750,000 a year: the small hinge pin of a toy robot arm kit, pushed in by a child and used at levers, links and fingers.

- It passes through a stack 12 mm thick, measured from the face under its head. Holes are 4.2 mm, except in the last 2.4 mm, where a 0.7 mm cone leads into a hole of 3.35 mm.
- In the hardest place, a rod's eye 3.6 mm thick pulls and pushes on it in the middle of the stack, in a gap of 4.6 mm, with up to 100 N.
- The pieces swing on it by hand, dry.
- It goes in without tools, stays in, and can be taken out again for refilling or repair.
- Beyond the stack there is room for 2.4 mm in the tightest place, where the forearm's pin runs into the bridge above it; above the first face, for 2 mm.

No tools and a way back out mean a snap pin, split at its tip. Acetal is springy, and slides dry. At this number, one injection moulding without slides is the cheapest form.

The shank is 4 mm thick. With 100 N from the eye across the 4.6 mm gap, it bends with about 11 MPa. It steps down to 3.2 mm for the last hole, and barbs of 4.05 mm catch behind the stack. They are narrower than the 4.2 mm holes, so they pass these freely and only close in the last wall.

The slot is 1.5 mm wide and almost 7 mm long. It begins at about the far edge of the eye, which so bears on solid shank, and still lets the prongs close with a strain of 3 to 4%. Flats 2.2 mm apart take the barbs off the two sides that the slot can't draw in, so the closed tip passes the 3.35 mm hole. Pinching the tip lets the pin out again.

The head is 6.4 mm across and 1.2 mm thick.

The part in FreeCAD (millimetres):

```python
"""Short pin."""

import math
import FreeCAD as App
import Part
from FreeCAD import Vector

DRAFT = 1
PIN_D = 4
SHORT_GRIP = 12
CATCH_HOLE, CATCH_L, CATCH_CONE = 3.35, 2.4, 0.7  # the last wall, behind which a barb catches
PIN_BARB, PIN_FLATS, PIN_SLOT, PIN_SLOT_L = 0.35, 2.2, 1.5, 6
PLAY = 0.1


def wire(x0, x1, r, z):
    """A slot outline around two circles of radius r on the x axis."""
    return Part.Wire([
        Part.LineSegment(Vector(x0, -r, z), Vector(x1, -r, z)).toShape(),
        Part.Arc(Vector(x1, -r, z), Vector(x1 + r, 0, z), Vector(x1, r, z)).toShape(),
        Part.LineSegment(Vector(x1, r, z), Vector(x0, r, z)).toShape(),
        Part.Arc(Vector(x0, r, z), Vector(x0 - r, 0, z), Vector(x0, -r, z)).toShape(),
    ])


def turned(profile):
    """A profile of (radius, position along the axis), revolved."""
    points = [Vector(h, 0, r) for r, h in profile]
    face = Part.Face(Part.makePolygon(points + points[:1]))
    return face.revolve(Vector(0, 0, 0), Vector(1, 0, 0), 360)


grip = SHORT_GRIP

r, neck, barb = PIN_D / 2, CATCH_HOLE / 2 - 0.08, CATCH_HOLE / 2 + PIN_BARB
shoulder, catch, head_r, head_t = grip - CATCH_L - PLAY, grip + 2 * PLAY, 3.2, 1.2

# barbed tip with two flats
tip = turned([(0, catch), (barb, catch), (barb, catch + 0.5), (neck - 0.2, catch + 2), (0, catch + 2)])
tip = tip.common(Part.makeBox(catch + 3, 2 * PIN_D, PIN_FLATS, Vector(0, -PIN_D, -PIN_FLATS / 2)))

# head, shank and neck
pin = turned([(0, -head_t), (head_r - 0.7 * head_t, -head_t), (head_r, -0.45 * head_t), (head_r, 0), (r, 0), (r, shoulder),
              (neck, shoulder + CATCH_CONE), (neck, catch), (0, catch)])
pin = pin.fuse(tip)

# slot, widening with draft on both sides of the parting plane
x0, x1 = catch + 2 - PIN_SLOT_L, catch + 4
lean = PIN_D * math.tan(math.radians(DRAFT))
for z in (PIN_D, -PIN_D):
    pin = pin.cut(Part.makeLoft([wire(x0, x1, PIN_SLOT / 2, 0), wire(x0, x1, PIN_SLOT / 2 + lean, z)], True, True))

result = pin
Part.show(result)
```
